A welding torch's metal holder must be electrically separate from the robot's flange, yet sit on it firmly and centrally. Your part goes between the two.

On the robot's side is an aluminium adapter, 84 across, with an 18 bore 10 deep. On the torch's side is the holder, with a 30 bore whose first 8 mm are free. Four M6 screws at radius 32.5, at 60, 120, 240 and 300°, pull the holder to the adapter with 2.8 kN each. They run in insulating bushes, 8.5 across, that reach 5 past the holder's face. An insulating 6 mm dowel at radius 36, at 90°, runs from adapter to holder and sets the angle. Recesses leave the holder about 3,500 mm² of bearing face.

Welding voltage, spatter and warmth from the torch are normal here. 1,000 a year.

The screws squeeze this part for years, and the joint must not go slack. A soft thermoplastic would creep, so I use phenolic laminate turned from rod. The pressure is 4 × 2.8 kN / 3,500 mm² = 3.2 MPa, which is light for it.

The disc is 84 across, flush with the adapter, and 7 thick. The bushes reach 5 into it, which leaves 2 mm before the adapter.

It centres both neighbours itself. A spigot of 17.9 enters the adapter's bore, and one of 29.8 enters the holder's. Each is 3 long with a lead-in.

The screw holes are 9 for the 8.5 bushes. The dowel's hole is 6.6, so the dowel locates holder to adapter directly and puts no side load on the laminate. There are no threads in the disc: it is only squeezed.

The model, in CadQuery:

```python
"""Insulating disc."""

import math
import cadquery as cq

LEAD_IN = 0.5
CLEAR = {3: 3.4, 4: 4.5, 5: 5.5, 6: 6.6, 8: 9, 10: 11, 12: 13.5}


def polar(radius, angle):
    return radius * math.cos(math.radians(angle)), radius * math.sin(math.radians(angle))


NOSE_D = 84
ADAPTER_TOP = 15
DISC_TOP = 22
DISC_D, SHANK_D, ADAPTER_BORE = NOSE_D, 30, 18
SPIGOT = 3  # height of the spigot on each side
MOUNT_SCREWS = [polar(32.5, angle) for angle in (60, 120, 240, 300)]
MOUNT_PIN = [(0, 36)]
INSULATOR_HOLE = 9

disc = (
    cq.Workplane("XY", origin=(0, 0, ADAPTER_TOP))
    .circle(DISC_D / 2)
    .pushPoints(MOUNT_SCREWS)
    .circle(INSULATOR_HOLE / 2)
    .pushPoints(MOUNT_PIN)
    .circle(CLEAR[6] / 2)
    .extrude(DISC_TOP - ADAPTER_TOP)
)

adapter_spigot = (
    cq.Workplane("XY", origin=(0, 0, ADAPTER_TOP))
    .circle((ADAPTER_BORE - 0.1) / 2)
    .extrude(-SPIGOT)
    .faces("<Z")
    .edges()
    .chamfer(LEAD_IN)
)

shank_spigot = (
    cq.Workplane("XY", origin=(0, 0, DISC_TOP))
    .circle((SHANK_D - 0.2) / 2)
    .extrude(SPIGOT)
    .faces(">Z")
    .edges()
    .chamfer(LEAD_IN)
)

result = disc.union(adapter_spigot).union(shank_spigot)
```
